Solvent vapour condenses on the outside of this coil while cold water runs through it. It is the inner of two coils in a glass condenser. Datum in mm: the condenser's upright axis, z up from the lower water port.
- Tube for the whole water path: 9 across, wall 1.2, to be fused to its neighbours.
- Outer coil: centreline radius 32.6, pitch 15, wound left-handed from z = 0 to 228. At its top this coil must run into it without a kink or a reversal of the flow.
- A 9 mm return tube runs up the axis and turns outward at z = 254. It comes in from the outer coil's foot at z = 0.3, and passes under this coil 241° round from this coil's lower end.
- The inlet joins the lower end near z = 0 and will be bent to suit.
- At least 500 cm² of outside surface; condensate must drip off between the turns.
- Water at 1 bar inside, vacuum outside; ethanol, acetone, dichloromethane.
- 2,000 a year.

Borosilicate tube resists the solvents and fuses to the other glass. It is wound hot on a mandrel.

The outer coil's inner edge is at radius 28.1. A centreline radius of 21.5 puts this coil's outer edge at 26, which leaves 2.1 mm between the two and 12.5 mm to the return tube on the axis.

A pitch of 15 mm leaves 6 mm between turns for vapour and drips. In 228 mm of height that gives 15.2 turns and 2,066 mm of tube: π × 9 × 2,066 = 584 cm². Where the return tube passes underneath, this coil has climbed to z = 10.0 and clears it by only 0.7 mm, the tightest gap round this coil.

It is wound right-handed. Water rising in it then circles the same way as water going down the left-handed outer coil. At the top the tube leaves the helix on a straight of 17 mm and meets the outer coil along a bend of 13.5 mm radius, tangent in plan at both ends. In height the helix climbs at 6.3° and the outer coil falls away at 4.2°, so a level crossing would kink the tube by those angles. The straight and the bend therefore form one shallow arch, 0.8 mm high, that leaves the helix at 6.3° upward and meets the outer coil at 4.2° downward, with both ends at z = 228.

Two bar across the wall is slight: 0.2 × 3.3 / 1.2 = 0.55 MPa.

The part in FreeCAD (millimetres):

```python
"""Inner coil."""

from math import atan2, degrees, sqrt

import FreeCAD as App
import Part
from FreeCAD import Vector

COIL_D, COIL_WALL, COIL_PITCH, COIL_BEND, INNER_R = 9, 1.2, 15, 13.5, 21.5
OUTER_R = COIL_BEND * (1 + sqrt(2))
CROSS_L = sqrt((OUTER_R - COIL_BEND) ** 2 - (INNER_R - COIL_BEND) ** 2)
CROSS_ANGLE = degrees(atan2(CROSS_L, INNER_R - COIL_BEND))
CROSS_SPAN = CROSS_L + COIL_BEND * CROSS_ANGLE / degrees(1)  # straight and bend, in plan
CLIMB, FALL = (COIL_PITCH * degrees(1) / 360 / r for r in (INNER_R, OUTER_R))  # slopes of the two coils
CROSS_STEPS = 16
INNER_TURNS = 15.2

high = INNER_TURNS * COIL_PITCH
helix = Part.makeHelix(COIL_PITCH, high, INNER_R)
top = App.Placement(Vector(0, 0, high), App.Rotation(Vector(0, 0, 1), 360 * INNER_TURNS))


def glass_rods(radius):
    ring = Part.Wire(Part.makeCircle(radius, Vector(INNER_R, 0, 0), Vector(0, 1, 0)))
    coil = Part.Wire(helix.Edges).makePipeShell([ring], True, True)

    # The crossing arches from this coil's climb to the outer coil's fall; its rings stay upright, as the coils' do
    rings = []
    for share in (k / CROSS_STEPS for k in range(CROSS_STEPS + 1)):
        along = share * CROSS_SPAN
        lift = along * (1 - share) * (CLIMB * (1 - share) + FALL * share)
        turn = degrees(max(along - CROSS_L, 0) / COIL_BEND)
        moved = ring.translated(Vector(0, min(along, CROSS_L), lift))
        rings.append(moved.rotated(Vector(INNER_R - COIL_BEND, CROSS_L, 0), Vector(0, 0, 1), turn))
    crossing = Part.makeLoft(rings, True)
    return [coil, crossing.transformed(top.toMatrix())]


outer = glass_rods(COIL_D / 2)
bore = glass_rods(COIL_D / 2 - COIL_WALL)
coil, crossing = [rod.cut(hole) for rod, hole in zip(outer, bore)]

result = coil.multiFuse([crossing])
Part.show(result)
```
